Mains devices lie behind the service opening in the rear wall of a laboratory coater's cabinet. Please design the cover for it. All positions are seen from behind and count from the opening's middle.

The opening is 360 x 160 mm. The wall round it is flat and has M4 nuts at x -170, 0 and 170, y ±88. Other devices on the wall begin at x -199 and x 205, and the wall itself ends at y ±110.

A fan at x -250, y 55, rated at 64 m³/h in free air, blows out of the cabinet through 2,400 mm² of slots. The air has to come in through your cover, and should cross the cabinet on its way. No finger may get in. The cover also needs a place for a self-clinching M4 earth stud, which is pressed in. It comes off only for service, carries no load, and may meet solvent on a wiping cloth. We build 60 machines a year, with one cover each.

The air decides the pattern. Two rows of twelve slots, each 40 x 4 mm, open about 3,760 mm², or 1.6 times the fan's own slots. Pressure loss falls with the square of the area, so the cover adds about 0.4 times the loss of those slots: it slows the air a little, but they stay the tighter place. They are centred 90 mm right of the middle. That is 340 mm across from the fan, and the air has to pass the devices in between. A finger can't enter 4 mm, and at least 6 mm of metal stays between neighbouring slots.

The cover is a flat 392 x 192 mm plate, laser cut from 1.52 mm DC01 and powder coated. With six screws along its long edges and no load, it needs no folded edge. It laps the opening by 16 mm all round, which puts the screw holes in the middle of the lap, 8 mm from the opening and 8 mm from the rim. The left edge still clears the nearest device by 3 mm.

A 4 mm hole under the slots takes the earth stud. The coating is masked there, as paint would insulate it.

The part in build123d (millimetres):

```python
"""Rear cover."""

from build123d import *

def both(*sizes):
    """Each size to either side of the middle."""
    return sorted(side * size for size in sizes for side in (-1, 1))


def row(pitch, count, middle=0):
    """Evenly spaced places about a middle."""
    return [middle + pitch * (k - (count - 1) / 2) for k in range(count)]


def grid(xs, ys, zs):
    """Every point that these coordinates give; each is a number or a list."""
    xs, ys, zs = (v if isinstance(v, (list, tuple)) else [v] for v in (xs, ys, zs))
    return [Vector(x, y, z) for x in xs for y in ys for z in zs]


CLEARANCE = {3: 3.4, 4: 4.5, 5: 5.5, 6: 6.6, 8: 9}
SHEET = 1.52  # the plate's thickness
SERVICE_OPENING = (360, 160)
SERVICE_LAP = 16
SERVICE_SCREWS = row(SERVICE_OPENING[0] / 2 - 10, 3), both((SERVICE_OPENING[1] + SERVICE_LAP) / 2)
COVER_EARTH = (85, -62)  # the rear cover's earth stud
VENT_SLOT, VENT_PITCH, VENT_COUNT = (40, 4), (10, 50), (12, 2)  # air inlet

with BuildPart() as cover:
    with BuildSketch():
        RectangleRounded(*(size + 2 * SERVICE_LAP for size in SERVICE_OPENING), 5)
        with Locations(*grid(*SERVICE_SCREWS, 0)):
            Circle(CLEARANCE[4] / 2, mode=Mode.SUBTRACT)
        with Locations(COVER_EARTH):
            Circle(2, mode=Mode.SUBTRACT)
        with Locations((SERVICE_OPENING[0] / 4, 0)):
            with GridLocations(*VENT_PITCH, *VENT_COUNT):
                SlotOverall(*VENT_SLOT, rotation=90, mode=Mode.SUBTRACT)
    extrude(amount=SHEET)

result = cover.part
```
